One steel crossbar, 16 mm in diameter and 0.4 kg, drives all three poles of a breaker, and something must keep it from sliding endways or turning in the two levers that swing it through 27°. The fitter pushes the bar in from the side as a late step, through both levers and the poles' links, and must be able to secure it from above with a hand tool and free it again for service. The space is on the bar, between the right lever's inner face and the middle pole's link 16.1 away; only handling and the jolts of opening push the bar endways, the cell is indoors, and 400 are needed a year.

The bar goes in last, so whatever holds it must already be on the lever and lock from outside. I weld a turned S355 ring to the lever's inner face and tap one radial M5 hole for a set screw that bears on the bar. One hex key locks or frees it, and the bar itself needs no hole or groove to weaken it.

The ring is 27 in diameter on a 16 bore. That leaves a 5.5 mm wall, a little more than one diameter of thread for the M5. It is 12 long, which stays 4 clear of the middle pole's link, and the screw sits at half length with 3.5 mm of steel on each side.

Welding would pull a finished bore out of line, so the bore is reamed together with those of both levers afterwards, and the thread is cut then too. The ring is zinc plated with the levers.

CAD program (build123d, mm):

```python
"""Crossbar collar."""

import math
from build123d import *

COLLAR_D = 27
COLLAR_L = 12
CROSSBAR_D = 16
CUT = Mode.SUBTRACT


def outline(*points):
    """A polygon; a third number rounds that corner."""
    with BuildSketch() as sketch:
        corners = [p[:2] for p in points]
        clockwise = sum(a[0] * b[1] - a[1] * b[0] for a, b in zip(corners, corners[1:] + corners[:1])) < 0
        Polygon(*(corners[::-1] if clockwise else corners), align=None)
        for u, v, radius in (p for p in points if len(p) == 3):
            fillet(sketch.vertices().sort_by_distance((u, v, 0))[0], radius)
    return sketch.sketch


def discs(diameter, *centres):
    with BuildSketch() as sketch:
        with Locations(*(centres or [(0, 0)])):
            Circle(diameter / 2)
    return sketch.sketch


PLANES = {"x": Plane.YZ, "y": Plane.XZ, "z": Plane.XY}
X, Y, Z = Vector(1, 0, 0), Vector(0, 1, 0), Vector(0, 0, 1)
WAYS = {"x": X, "y": Y, "z": Z}


def pad(sketch, axis, start, end, mode=Mode.ADD, draft=0):
    """Extrudes a sketch along an axis; it lies in (y, z), (x, z) or (x, y). Draft narrows it toward the end."""
    plane = Plane(WAYS[axis] * start, PLANES[axis].x_dir, PLANES[axis].z_dir)
    faces = (plane * sketch).faces()
    way = WAYS[axis] * math.copysign(1, end - start)
    extrude([f if f.normal_at().dot(way) > 0 else -f for f in faces], abs(end - start), dir=way, taper=draft, mode=mode)


def holes(diameter, centres, axis, start=-600, end=600, draft=0):
    pad(discs(diameter, *centres), axis, start, end, CUT, draft)


def turned(*steps, bore=0, axis="z", edge=0, mode=Mode.ADD):
    """Revolves steps (diameter, from, to), given in rising order; edge chamfers both ends."""
    rim = [p for d, a, b in steps for p in ((d / 2, a), (d / 2, b))]
    if edge:
        (r0, a), (r1, b) = rim[0], rim[-1]
        rim = [(r0 - edge, a), (r0, a + edge), *rim[1:-1], (r1, b - edge), (r1 - edge, b)]
    section = outline((bore / 2, steps[0][1]), *rim, (bore / 2, steps[-1][2]))
    radial = Y if axis == "x" else X
    revolve(Plane((0, 0, 0), radial, radial.cross(WAYS[axis])) * section, Axis((0, 0, 0), WAYS[axis]), mode=mode)


with BuildPart() as part:
    turned((COLLAR_D, 0, COLLAR_L), bore=CROSSBAR_D, axis="y", edge=0.4)
    holes(5, [(0, COLLAR_L / 2)], "z", 0, CROSSBAR_D)

result = part.part
```
